- Closes the grease room of a robot joint and carries the joint's servomotor, in line with the reducer.
- Datum: the joint's machined face, z = 0, motor side positive. It has a 130 mm bore and six M8 threads on a 260 mm circle, and the space round it is 290 mm across. A trough in the face, from 162 to 237 mm across and 25 mm deep, holds the reducer's M16 screws on a 200 mm circle; their heads end 1 mm below the face.
- Motor: 25 kg, 250 mm long, 114.3 mm pilot 3 mm high, four M12 screws on a 200 mm circle. Its flange reaches 111 mm from the axis. Peak torque 72 N m.
- An input gear's ground hub, 55 mm across, turns in it at up to 3,830 rpm and ends at z = 14. Grease must not reach the motor.
- Fresh grease must get in from outside with the motor fitted, and reach ports on a 118 mm circle below the face.
- 800 a year, two per robot.

Everything that matters here is round and must share one axis, so I turn it from 6061. A 129.98 mm spigot, 8 mm long, centres the disc in the joint, and a 114.3 mm recess centres the motor. Between them a 72 mm seat holds a 55 × 72 × 8 lip seal on the gear's hub, ending level with the hub at z = 14.

The rim is 284 mm across, so its six screws lie outside the motor's flange and the disc can be bolted down first. The M12 threads go right through the disc and open into the trough, so the motor's screws must end inside the disc, clear of the heads below. The spigot has play and seals nothing: liquid gasket on the 15 mm wide land between bore and trough keeps the grease in.

Grease enters at an M6 nipple 120 mm from the axis, clear of the motor. An 8 mm gallery drilled in from the rim takes it inward, and a 6 mm hole brings it out of the spigot over the ports. The gallery's mouth is tapped G1/8 for a plug. The 18 mm thickness leaves 3.5 mm below the gallery and 6.5 mm above it, or 2.5 mm at its inner end, which runs just under the motor's recess.

The part in OpenSCAD (millimetres):

```openscad
// Motor disc.

$fn = 96;

LEAD_IN = 1;
PILOT_PLAY = 0.02;
G_EIGHTH = 9.728;  // ISO 228 pipe thread
MOTOR_PILOT = 114.3;
MOTOR_CIRCLE = 200;
DISC_D = 284;
DISC = 18;
DISC_RING = [260, 6];
DISC_SPIGOT = 130;
INPUT_SEAL = [55, 72, 8];  // in the motor disc, on the ground hub of the input gear
INPUT_SEAL_Z = DISC - 4;
DISC_NIPPLE = [120, 0, DISC];
GALLERY_Z = 7.5;
GREASE_PORTS = [118, 3];
GALLERY_MOUTH = [DISC_D / 2, 0, GALLERY_Z];
START = -8;
MOUTH = LEAD_IN / 2;

function pitch(d) = d == G_EIGHTH ? 0.907 : d == 12 ? 1.75 : 1;

// Points on a bolt circle; the first lies half a pitch from the x axis.
module ring(circle, count, z = 0) {
    for (k = [0 : count - 1])
        rotate([0, 0, (k + 0.5) * 360 / count])
            translate([circle / 2, 0, z])
                children();
}

module hole(d, depth) {
    translate([0, 0, -depth])
        cylinder(d = d, h = depth + 1);
}

// A drilled hole with its conical end.
module sink(d, depth) {
    r = d / 2;
    tip = (r - 1) / tan(59);
    rotate_extrude()
        polygon([[0, 1], [0, -depth - tip], [1, -depth - tip], [r, -depth], [r, 1]]);
}

// A threaded hole, with the core drilled deeper.
module tap(d, depth) {
    r = d / 2;
    core = r - pitch(d) / 2;
    end = depth + 3 * pitch(d);
    rotate_extrude()
        polygon([[0, 1], [0, -end], [core, -end], [core, -depth], [r, -depth], [r, 1]]);
}

module body() {
    spigot = (DISC_SPIGOT - PILOT_PLAY) / 2;
    rim = DISC_D / 2;
    bore = (INPUT_SEAL[1] - 8) / 2;
    seal = INPUT_SEAL[1] / 2;
    seal_foot = INPUT_SEAL_Z - INPUT_SEAL[2];
    pilot = MOTOR_PILOT / 2;

    rotate_extrude($fn = 384)
        polygon([
            // outside
            [spigot - LEAD_IN, START], [spigot, START + LEAD_IN],
            [spigot, 0],
            [rim - LEAD_IN, 0], [rim, LEAD_IN],
            [rim, DISC - LEAD_IN], [rim - LEAD_IN, DISC],
            // inside
            [pilot + MOUTH, DISC], [pilot, DISC - MOUTH],
            [pilot, INPUT_SEAL_Z],
            [seal + MOUTH, INPUT_SEAL_Z], [seal, INPUT_SEAL_Z - MOUTH],
            [seal, seal_foot],
            [bore + MOUTH, seal_foot], [bore, seal_foot - MOUTH],
            [bore, START + MOUTH], [bore + MOUTH, START]
        ]);
}

difference() {
    body();

    ring(DISC_RING[0], DISC_RING[1], DISC)
        hole(9, DISC + 1);
    ring(MOTOR_CIRCLE, 4, DISC)
        tap(12, DISC + 4);

    // grease gallery from the rim, and its outlet in the spigot
    translate(GALLERY_MOUTH)
        rotate([0, 90, 0])
            sink(8, (DISC_D - GREASE_PORTS[0]) / 2 + 3);
    translate([GREASE_PORTS[0] / 2, 0, START])
        rotate([180, 0, 0])
            sink(6, GALLERY_Z - START);

    translate(GALLERY_MOUTH)
        rotate([0, 90, 0])
            tap(G_EIGHTH, 10);
    translate(DISC_NIPPLE)
        tap(6, 9);
}
```
